The heated bed of a 3D printer rests on two arms that butt against a crossbar. A bracket is needed under each joint, in the inner corner.

Datum: the corner line, at the middle of the arm's width. x runs along the arm away from the crossbar, y down the crossbar's face.

- Arm: 20 mm wide, with an M5 nut slot along the middle of its underside.
- Crossbar: its face goes on 20 mm below the arm, with an M5 nut slot at y 10.
- Load: up to 4.6 N m that closes the corner, shared with a plate on top of the joint.
- Heat: a plate at 100 °C begins 83 mm from the crossbar, about 60 mm higher up.
- Quantity: two a year.

The bracket is as wide as the arm, 20 mm, and its short leg uses all 20 mm of face below it, with the screw in the slot at y 10. The other leg is 32 long and has its screw at x 22, clear of the first screw's head, which ends at x 10.

If a plain L with 5 mm legs took the whole 4.6 N m, its heel would see 4,600 / (20 × 5² / 6) = 55 MPa. That is too much for a warm plastic under lasting load. Two 3 mm cheeks therefore tie the legs together, and leave 14 mm between them for the 8.5 mm screw heads.

PETG stands the warm air behind the bed better than PLA. Two pieces a year are printed, on the long leg, so that the space between the cheeks is open upward and needs no support.

The model, in FreeCAD:

```python
"""Angle bracket. Origin in the inner corner between two rails; the short leg runs along y, the long one along x."""

import FreeCAD as App
import Part
from FreeCAD import Vector

EX = Vector(1, 0, 0)
EY = Vector(0, 1, 0)
EZ = Vector(0, 0, 1)
CELL = 20
HALF = CELL / 2
WALL = 5
M5_HOLE = 5.5
ANGLE_SHORT, ANGLE_LONG, ANGLE_SCREW, ANGLE_RIB = 20, 32, 22, 3

corners = [(0, 0), (ANGLE_LONG, 0), (ANGLE_LONG, WALL), (WALL, ANGLE_SHORT), (0, ANGLE_SHORT)]
outline = Part.makePolygon([Vector(x, y, -HALF) for x, y in corners + corners[:1]])
angle = Part.Face(outline).extrude(EZ * CELL)

pocket = Part.makeBox(
    ANGLE_LONG - WALL,
    ANGLE_SHORT - WALL,
    CELL - 2 * ANGLE_RIB,
    Vector(WALL, WALL, ANGLE_RIB - HALF),
)
angle = angle.cut(pocket)
angle = angle.cut(Part.makeCylinder(M5_HOLE / 2, WALL, Vector(0, HALF, 0), EX))
angle = angle.cut(Part.makeCylinder(M5_HOLE / 2, WALL, Vector(ANGLE_SCREW, 0, 0), EY))

result = angle
Part.show(result)
```
